A stepper motor of size NEMA 34 drives a feed roller in a ribbon printer by a toothed belt, and this part holds the motor on four posts and lets the belt be tightened. Measured from the motor's axis, which lies 124 mm below the roller's, the posts stand 65 mm to each side and 35 mm above and below, are 20 mm in diameter and have M8 threads; the motor is 86 mm square, with a spigot 73 mm in diameter and 2 mm high and four M5 screws on a square of 69.6 mm that reach 6 mm beyond its flange, and a belt guard needs two M4 threads 24 mm to each side and 50 mm above the axis. The belt pulls upward with up to 500 N, about 21 mm in front of the part, the motor weighs 3.7 kg, and 120 are needed a year inside a closed cabinet.

All the interfaces lie in one plane, so a flat plate does it: laser-cut from 6.35 mm mild steel, tapped and plated, with no bend.

The thickness suits the motor's screws, which reach 6 mm into the plate and do not stand out toward the belt. It gives about seven turns of M5. A 73.2 mm hole centres the motor by its spigot.

To tighten the belt, the whole plate moves. Its four slots are 9 mm wide for M8 and 19 mm high, which allows 5 mm up or down. They lie along the belt's pull, so clamping alone must hold 500 N; at a friction of 0.15 that takes 500 / 0.15 / 4 = 830 N a screw, little for M8.

The plate measures 160 × 114 mm. The posts' screws are beside the motor, where a key reaches them, and at least 10 mm of steel remains outside each slot. The guard's M4 threads are near the top edge.

The part in FreeCAD (millimetres):

```python
"""Feed motor plate."""

import FreeCAD as App
import Part
from FreeCAD import Vector


def grid(w, h, u=0, v=0):
    return [(u + i * w / 2, v + j * h / 2) for i in BOTH for j in BOTH]


UP = Vector(0, 0, 1)
BOTH = (-1, 1)
LUG_T = 6.35
FEED_POSTS = (130, 70)
NEMA34 = 69.6
FEED_PLATE = (160, 114)
GUARD_SCREWS = [(s * 24, 50) for s in BOTH]


def drill(d, centres=((0, 0),)):
    return [Part.makeCylinder(d / 2, LUG_T, Vector(u, v, 0)) for u, v in centres]


def slot(w, h, u, v):
    """An upright slot with round ends, w wide and h long overall, centred on (u, v)."""
    r = w / 2
    s = h / 2 - r
    a, b = Vector(u + r, v - s, 0), Vector(u + r, v + s, 0)
    c, d = Vector(u - r, v + s, 0), Vector(u - r, v - s, 0)
    edges = [
        Part.LineSegment(a, b).toShape(),
        Part.Arc(b, Vector(u, v + h / 2, 0), c).toShape(),
        Part.LineSegment(c, d).toShape(),
        Part.Arc(d, Vector(u, v - h / 2, 0), a).toShape(),
    ]
    return Part.Face(Part.Wire(edges)).extrude(UP * LUG_T)


w, h = FEED_PLATE
plate = Part.makeBox(w, h, LUG_T, Vector(-w / 2, -h / 2, 0))
plate = plate.makeFillet(6, [e for e in plate.Edges if e.BoundBox.ZLength > LUG_T / 2])

cuts = drill(4, GUARD_SCREWS)  # M4
cuts += drill(73.2)  # NEMA 34 mount
cuts += drill(5, grid(NEMA34, NEMA34))  # M5
cuts += [slot(9, 19, u, v) for u, v in grid(*FEED_POSTS)]  # belt take-up

result = plate.cut(cuts)
Part.show(result)
```
